- Hides the screws and open pocket on one side of a robot's upper arm; taken off for service.
- Datum: x along the arm from the shoulder axis, y across, heights from the arm's mid-plane.
- The arm's face is 41 high up to x 38, falls to 18 at x 190, keeps that to x 204 and rises to 24 at x 231. Its edge is a 31 mm radius round the shoulder axis, then runs to knee corners at 188/−56 and 195/−20.
- A pocket 3.5 inside that edge, from x 42, goes down to a 3 mm web at height 1.5, with 7.5 mm through holes at 60/2 and 182/−36.
- The arm ends in a drum of 31 mm radius round an axis at x 270; keep off it. The next link turns on that axis, and as it folds, its fork swings over the cover's end at height 33; stay below.
- Knocks and side pushes from people; no screws to lose.
- 200 a year.

A faceted shell with inner pillars would need a costly mould, so it is sintered in nylon, 1.6 mm thick, and painted. It stands 6.2 mm above the arm's face and 1.2 mm inside its edge. Near the drum its top is 24 + 6.2 = 30.2 high, 2.8 under the next link's fork.

Two pillars reach down to the web, and a pair of legs in each snaps through its hole. The legs start deep inside the bored pillar, which makes them about 17 mm long. Their barbs stand 0.4 mm proud of the hole, but at the barbs' corners, 2.7 mm off the middle, the legs must bend 0.55 mm to pass. That strains them 1.5 x 2.7 x 0.55 / 17² = 0.8 %, which nylon stands many times. Ramps of 45° let them go again at an estimated 30 N, to be tested. A notch at the shoulder end takes a blade.

The legs should not carry side pushes. Four lugs sit 0.3 mm inside the pocket's wall for that, and two feet rest on the arm's face near the shoulder. The legs have 0.15 mm of play in their holes, so they bend 0.15 mm before the lugs bear; at 1.5 x 2.7 x 0.15 / 17² = 0.2 % that does no harm. A row of five slits runs beside one edge, each 19.6 mm long, with bridges 4 mm wide between them. The bridges hold the lip outside the slits, which is 3.3 mm wide: it bears a side push of 50 N at about 34 MPa. One long slit would leave about 115 mm of this lip free, which is too weak: some 5 N at its middle bends it 3.5 mm, right across the slit. The far side lies higher and hardly stops it, and 12 N brings it to nylon's 48 MPa.

CAD program (CadQuery, mm):

```python
"""Upper drive cover. It is built upward from the arm's mid-plane and mirrored at the end, so it lies below that plane: the brief's heights run toward -z."""

import math
import cadquery as cq

UPPER_ARM = 270
DRUM_D = 62
FORK_OUT = 41
KNEE_OUT = (188, -56)
KNEE_IN = (195, -20)
ELBOW_TURN = 26
LINK_WALL = 3.5
UPPER_HEIGHTS = [(-40, FORK_OUT), (38, FORK_OUT), (190, 18), (204, 18), (231, 24), (300, 24)]
COVER_RISE, COVER_WALL = 6.2, 1.6
UPPER_VENT, VENT_SLITS, VENT_BRIDGE = (62, 176, 4.5, 3.5), 5, 4  # a row of slits: from, to, off the arm's inner edge, wide; their number, and the bridge between two
UPPER_PEGS, UPPER_WEB = [(60, 2), (182, -36)], (-1.5, 1.5)  # drive side
PILLAR_D, PILLAR_BORE, PEG_HOLE, PEG_BARB, PEG_LEG = 12, 9, 7.5, 0.4, (5.4, 1.8, 14)  # the legs: width, slit between them, and length in their pillar
COVER_FEET, COVER_FOOT_D, COVER_LUG = [(-13, -20.5), (-13, 20.5)], 6, (10, 4.5, 3)  # a lug's length, width, and depth in the link's pocket
UPPER_LUGS = (52, 182)
PRY_NOTCH = (8, 1.2)


def outline(corners):
    """A polygon of corners (u, v), or (u, v, radius) where they are rounded."""
    points, turns = [cq.Vector(c[0], c[1]) for c in corners], []
    for k, (corner, p) in enumerate(zip(corners, points)):
        r = corner[2] if len(corner) > 2 else 0
        if not r:
            turns.append((p,))
            continue
        back, on = (points[k - 1] - p).normalized(), (points[(k + 1) % len(points)] - p).normalized()
        half = back.getAngle(on) / 2
        reach = r / math.tan(half)
        turns.append((p + back * reach, p + (back + on).normalized() * (r / math.sin(half) - r), p + on * reach))
    last = turns[-1][-1]
    sketch = cq.Workplane("XY").moveTo(last.x, last.y)
    for turn in turns:
        if (turn[0] - last).Length > 1e-6:
            sketch = sketch.lineTo(turn[0].x, turn[0].y)
        if len(turn) > 1:
            sketch = sketch.threePointArc((turn[1].x, turn[1].y), (turn[2].x, turn[2].y))
        last = turn[-1]
    return sketch.close()


def shifted(corners, by):
    """The corners moved to the left of their run: inward on an anticlockwise outline."""
    points, out = [cq.Vector(c[0], c[1]) for c in corners], []
    for k, (corner, p) in enumerate(zip(corners, points)):
        a, b = (p - points[k - 1]).normalized(), (points[(k + 1) % len(points)] - p).normalized()
        q = p + cq.Vector(-a.y - b.y, a.x + b.x) * (by / (1 + a.dot(b)))
        r = corner[2] if len(corner) > 2 else 0
        out.append((q.x, q.y, max(r - math.copysign(1, a.cross(b).z) * by, 0) if r else 0))
    return out


def touch(point, centre, r, side):
    """Where a line from the point touches the circle, on its left (1) or right (-1) as seen from the centre."""
    dx, dy = point[0] - centre[0], point[1] - centre[1]
    angle = math.atan2(dy, dx) + side * math.acos(r / math.hypot(dx, dy))
    return (centre[0] + r * math.cos(angle), centre[1] + r * math.sin(angle))


ROOT_R = DRUM_D / 2


def upper_plan(inset, end):
    """The upper arm from above: round at the shoulder, bowed outward at its knee. end: stops that far short of the elbow."""
    outer, inner = touch(KNEE_OUT, (0, 0), ROOT_R, -1), touch(KNEE_IN, (0, 0), ROOT_R, 1)
    tangents = [touch(KNEE_OUT, (UPPER_ARM, 0), ROOT_R - 6, 1), touch(KNEE_IN, (UPPER_ARM, 0), 19, -1)]
    turn = math.radians(ELBOW_TURN)
    elbow = []
    for knee, tip in zip((KNEE_OUT, KNEE_IN), tangents):
        near, far = [(p[0] - UPPER_ARM) * math.cos(turn) + p[1] * math.sin(turn) for p in (knee, tip)]
        t = (-end - near) / (far - near)
        elbow.append((knee[0] + (tip[0] - knee[0]) * t, knee[1] + (tip[1] - knee[1]) * t))
    root = [(-ROOT_R, p[1] + (knee[1] - p[1]) * (-ROOT_R - p[0]) / (knee[0] - p[0]), ROOT_R) for p, knee in ((outer, KNEE_OUT), (inner, KNEE_IN))]
    return shifted([root[0], (*KNEE_OUT, 14), *elbow, (*KNEE_IN, 14), root[1]], inset)


def upper_pocket(inset):
    root_out, knee_out, end_out, end_in, knee_in, root_in = upper_plan(LINK_WALL, ROOT_R + 1)
    start = [(42, a[1] + (b[1] - a[1]) * (42 - a[0]) / (b[0] - a[0]), 5.5) for a, b in ((root_out, knee_out), (root_in, knee_in))]
    corners = [start[0], knee_out, (*end_out[:2], 5.5), (*end_in[:2], 5.5), knee_in, start[1]]
    return outline(shifted(corners, inset)).extrude(60)


def upper_crown(drop):
    """The faceted top of the upper arm's covers."""
    rows = [(-40, -31, 33), (38, -37, 23), (190, -56, -19), (204, -52, -14), (231, -44, 3), (262, -34, 22)]
    sections = []
    for (x, a, b), (_, h) in zip(rows, UPPER_HEIGHTS):
        edge, top = h + 0.8 - drop, h + COVER_RISE - drop
        corners = [(a - 8, -20), (b + 8, -20), (b + 8, edge), (b - 10, top), (a + 10, top), (a - 8, edge)]
        sections.append(cq.Wire.makePolygon([cq.Vector(x, y, z) for y, z in corners], close=True))
    return cq.Workplane(obj=cq.Solid.makeLoft(sections, True))


def upper_vents():
    """Slits in a row; the bridges between them hold the lip at the cover's edge."""
    start, end, off, wide = UPPER_VENT
    pitch = (end - start + VENT_BRIDGE) / VENT_SLITS
    length = pitch - VENT_BRIDGE
    x, y = touch(KNEE_IN, (0, 0), ROOT_R, 1)
    edge = cq.Plane(origin=(x, y, 0), xDir=(KNEE_IN[0] - x, KNEE_IN[1] - y, 0), normal=(0, 0, 1))
    centres = [(start - x + k * pitch + length / 2, -off - wide / 2) for k in range(VENT_SLITS)]
    return cq.Workplane(edge).pushPoints(centres).slot2D(length, wide).extrude(60)


def feet_and_lugs():
    """Two feet stand on the fork's cheek, and four lugs in the link's pocket take side pushes off the snap legs."""
    length, wide, deep = COVER_LUG
    (x0, h0), (x1, h1) = UPPER_HEIGHTS[1:3]
    lugs = cq.Workplane("XY")
    for x in UPPER_LUGS:
        rim = h0 + (h1 - h0) * (x - x0) / (x1 - x0)
        lugs = lugs.union(cq.Workplane("XY", origin=(x, 0, rim - deep)).rect(length, 140).extrude(20))
    lugs = lugs.intersect(upper_pocket(0.3)).cut(upper_pocket(wide))
    feet = cq.Workplane("XY", origin=(0, 0, FORK_OUT)).pushPoints(COVER_FEET).circle(COVER_FOOT_D / 2).extrude(COVER_RISE)
    return lugs.union(feet).intersect(upper_crown(0.8))


def pillars():
    """A cover's pillars down to the link's web. Two long legs in each snap through it, and let go over 45 degree ramps at about 30 N a cover."""
    foot, r, (width, slit, free) = -UPPER_WEB[0], PEG_HOLE / 2 - 0.15, PEG_LEG
    catch, barb, root = foot - (UPPER_WEB[1] - UPPER_WEB[0]) + 0.1, PEG_HOLE / 2 + PEG_BARB, foot + free + 0.5
    profile = [(0, root), (r, root), (r, catch), (barb, catch + r - barb), (barb, catch - 1), (r - 0.4, catch - 3.4), (0, catch - 3.4)]
    legs = (
        cq.Workplane("XZ")
        .polyline(profile)
        .close()
        .revolve(360, (0, 0), (0, 1))
        .intersect(cq.Workplane("XY").box(width, PILLAR_D, 60))
        .cut(cq.Workplane("XY").box(PILLAR_D, slit, 60))
    )
    pegs = cq.Workplane("XY", origin=(0, 0, foot)).pushPoints(UPPER_PEGS)
    posts = pegs.circle(PILLAR_D / 2).extrude(60).intersect(upper_crown(0.8))
    bores = cq.Workplane("XY", origin=(0, 0, foot)).pushPoints(UPPER_PEGS).circle(PILLAR_BORE / 2).extrude(free)
    posts = posts.cut(bores)
    for x, y in UPPER_PEGS:
        posts = posts.union(legs.translate((x, y, 0)))
    return posts


room = outline(upper_plan(1.2 + COVER_WALL, ROOT_R + 1)).extrude(60).intersect(upper_crown(COVER_WALL))

# The arm from the side, with a little air
upper_side = (
    cq.Workplane("XZ")
    .polyline([(x, -h - 0.15) for x, h in UPPER_HEIGHTS] + [(x, h + 0.15) for x, h in reversed(UPPER_HEIGHTS)])
    .close()
    .extrude(100, both=True)
)

# Under the cover's rear edge, for a blade
pry_notch = (
    cq.Workplane("XY", origin=(-ROOT_R + 1, 0, FORK_OUT - 1))
    .center(-0.5, 0)
    .rect(9, PRY_NOTCH[0])
    .extrude(PRY_NOTCH[1] + 1)
)

cover = (
    outline(upper_plan(1.2, ROOT_R + 1))
    .extrude(60)
    .intersect(upper_crown(0))
    .cut(room)
    .cut(upper_side)
    .cut(upper_vents())
    .cut(pry_notch)
    .union(feet_and_lugs())
    .union(pillars())
)

result = cover.mirror("XY")
```
